Inside a dry camera pod, a camera tilts on a 6 mm shaft between two supports. This is the support on the sensor side.

Datum: the tilt axis, and the plane midway between the two supports.
- Its inner face stands 27 mm from the mid-plane and holds a plain bush, 8 mm outside, on the axis.
- It is fixed to a flat floor 157 mm behind the axis, by two M4 screws 13 mm from the mid-plane and 34 mm apart.
- An M4 screw ties it to the other support, 63 mm behind the axis.
- A 28 mm gearmotor passes through it, centred 41 mm behind the axis.
- It carries a potentiometer on two M3 screws, 15 mm either side of the axis, and a circuit board on M3 standoffs 73 and 131 mm behind it.
- Room: a 90 mm circle at the floor, a 55 mm radius round the axis.
- The shaft presses with up to 10 N.
- 30 a year.

One bent strip does all of this. I cut it by laser from 3 mm 5052-H32, an aluminium that bends without cracking at an inner radius of 3 mm, and fold a foot inward for the floor screws.

The strip is 46 mm wide, which leaves 8 mm on each side of the 30 mm hole that clears the gearmotor. Even if the full 10 N acts crosswise at the axis, the bend sees 10 x 157 / (46 x 3² / 6) = 23 MPa, and the tie to the other support takes part of that.

Sheet of 3 mm holds six turns of an M3 thread, so the potentiometer and the standoffs screw straight into it and need no nuts in a crowded pod. The bush has a plain 8 mm hole. The front end is rounded to 14 mm, which keeps it well inside the dome. Black anodising keeps reflections out of the picture.

The model, in build123d:

```python
"""Sensor arm."""

from build123d import *

CLEAR = {3: 3.4, 4: 4.5, 5: 5.5, 6: 6.6, 10: 11}
POD_CAP_H = 10
POD_CAP_WALL = 16
POD_BOLTS = (13, 17)
DOME_SKIRT = 14
CAMERA_LEN = 149
MODULE = 1
PINION_TEETH = 18
WHEEL_TEETH = 64
TILT_CENTRES = MODULE * (PINION_TEETH + WHEEL_TEETH) / 2
YOKE_HALF, YOKE_THICK, YOKE_HIGH, YOKE_NOSE, YOKE_TOE, YOKE_BUSH = 27, 3, 23, 14, 5, 8
YOKE_POST_Z = -63
YOKE_Z = -DOME_SKIRT - CAMERA_LEN - POD_CAP_H + POD_CAP_WALL
POT_EARS = 15
NODE_HOLES = 29
TILT_BOARD_Z = -102
FLIP = Rot(180, 0, 0)
PLANETARY_GEAR_MOTOR_D = 28  # gearbox diameter
GEARMOTOR_D = PLANETARY_GEAR_MOTOR_D


def outline(corners, radius=0, inset=0, plane=Plane.XY):
    """A polygon of corners (x, y) or (x, y, radius)."""
    with BuildSketch() as sketch:
        with BuildLine():
            Polyline(*[c[:2] for c in corners], close=True)
        make_face()
        for x, y, *own in corners:
            if r := own[0] if own else radius:
                fillet(sketch.vertices().sort_by_distance((x, y, 0))[0], r)
        if inset:
            offset(amount=-inset)
    face = sketch.sketch.faces()[0]
    return plane * (face if face.normal_at().Z > 0 else -face)


def pairs(points):
    return [(x, s * y) for x, y in points for s in (-1, 1)]


def on(z, points, down=False):
    """Places on a face at z, which looks up or down."""
    return [Pos(x, y, z) * (FLIP if down else Pos()) for x, y in points]


NODE_HOLE_POINTS = [(s * NODE_HOLES, 0) for s in (-1, 1)]
POT_HOLES = [(s * POT_EARS, 0) for s in (-1, 1)]
SENSOR_ARM_HOLES = [(0, 0, YOKE_BUSH), (0, YOKE_POST_Z, CLEAR[4]), (0, -TILT_CENTRES, GEARMOTOR_D + 2), *[(y, z, 3) for y, z in POT_HOLES], *[(0, TILT_BOARD_Z + z, 3) for z, _ in NODE_HOLE_POINTS]]
holes = SENSOR_ARM_HOLES

out, sole = YOKE_HALF + YOKE_THICK, YOKE_Z + YOKE_THICK
with BuildPart() as arm:
    section = [(YOKE_TOE, YOKE_Z), (out, YOKE_Z, 2 * YOKE_THICK), (out, YOKE_NOSE), (YOKE_HALF, YOKE_NOSE), (YOKE_HALF, sole, YOKE_THICK), (YOKE_TOE, sole)]
    extrude(outline(section, plane=Plane.XZ), YOKE_HIGH, both=True)
    fillet(arm.edges().filter_by(Axis.X).group_by(Axis.Z)[-1], YOKE_NOSE)
    with Locations(on(YOKE_Z, pairs([POD_BOLTS]))):
        Hole(CLEAR[4] / 2, 2 * YOKE_THICK)
    with Locations(Plane.YZ.offset(out)):
        for y, z, d in holes:
            with Locations((y, z)):
                Hole(d / 2, YOKE_THICK + 1)

result = arm.part
```
